In a liquid selector a disc turns on a flat PPSU seat and joins channels by grooves. Design the disc, 20 a year; acid and alkali pass under it at 10 bar.

Seat, from its centre, angles anticlockwise seen from the stem: the inlet rises at the centre. Five lines start on a 3.3 mm radius at 189° and every 72° after; four of them end 36° further on. The outlet is a ring channel at 5.3 mm radius. At each of five places, 72° apart, the disc must join inlet to one start, and that line's end, if it has one, to the ring. Channels are 1 mm wide, and idle lines must be shut.

The disc lies in a 14 mm bore. Springs press it with 215 N through a stem's 13.7 mm collar, whose height is set to suit the disc. The collar has a tongue 0.9 mm wide and 1 mm high, parallel to 0° and 1.5 mm off centre towards 90°.

Two short grooves do all the switching. One runs from the centre to 3.3 mm radius at 189°; the other runs outward from 3.3 to 5.3 mm at 225°. Both are 1 mm wide and 0.8 mm deep. The rest of the face covers the idle lines at both ends.

PTFE turns easily on the seat and stands the liquids. It creeps, but the springs follow it. I turn the disc to 13.9 mm and 3.5 mm thick, so it has 0.1 mm of play in the bore. Ten bar under the whole face would lift with 152 N, and the springs give 215.

The tongue's slot is 1 mm wide and 1.2 mm deep. The tongue stays 0.2 mm off its floor, so only the collar presses the disc, and the narrow slot leaves the face below it supported. Being off centre, it lets the disc go in one way only.

CAD program (CadQuery, mm):

```python
"""Selector plug."""

import math
import cadquery as cq


def polar(r, degrees):
    return (r * math.cos(math.radians(degrees)), r * math.sin(math.radians(degrees)))


PLUG_T, GROOVE_W, GROOVE_DEPTH, PLUG_PLAY = 3.5, 1, 0.8, 0.1
TONGUE_OFFSET = 1.5
PLUG_SLOT_W, PLUG_SLOT_DEPTH = 1, 1.2  # the tongue stays off the floor, so the collar alone presses the plug; the slot is narrow, so the lands under it are pressed too
COLLAR_BORE = 14
LINE_R = 3.3
QUENCH_R = 5.3
INDEX = 72
LINE_START = 189
ROTOR_GROOVES = [(0, LINE_R, LINE_START), (LINE_R, QUENCH_R, LINE_START + INDEX / 2)]


def groove(r0, r1, degrees):
    """A round-ended radial groove in the underside, whose centreline runs from r0 to r1."""
    return (
        cq.Workplane("XY")
        .pushPoints([polar((r0 + r1) / 2, degrees)])
        .slot2D(r1 - r0 + GROOVE_W, GROOVE_W, degrees)
        .extrude(GROOVE_DEPTH)
    )


piece = (
    cq.Workplane("XY")
    .circle((COLLAR_BORE - PLUG_PLAY) / 2)
    .extrude(PLUG_T)
    .edges("%CIRCLE")
    .chamfer(0.15)
)

slot = (
    cq.Workplane("XY", origin=(0, TONGUE_OFFSET, PLUG_T - PLUG_SLOT_DEPTH))
    .rect(16, PLUG_SLOT_W)
    .extrude(PLUG_SLOT_DEPTH)
)
piece = piece.cut(slot)

for r0, r1, degrees in ROTOR_GROOVES:
    piece = piece.cut(groove(r0, r1, degrees))

result = piece
```
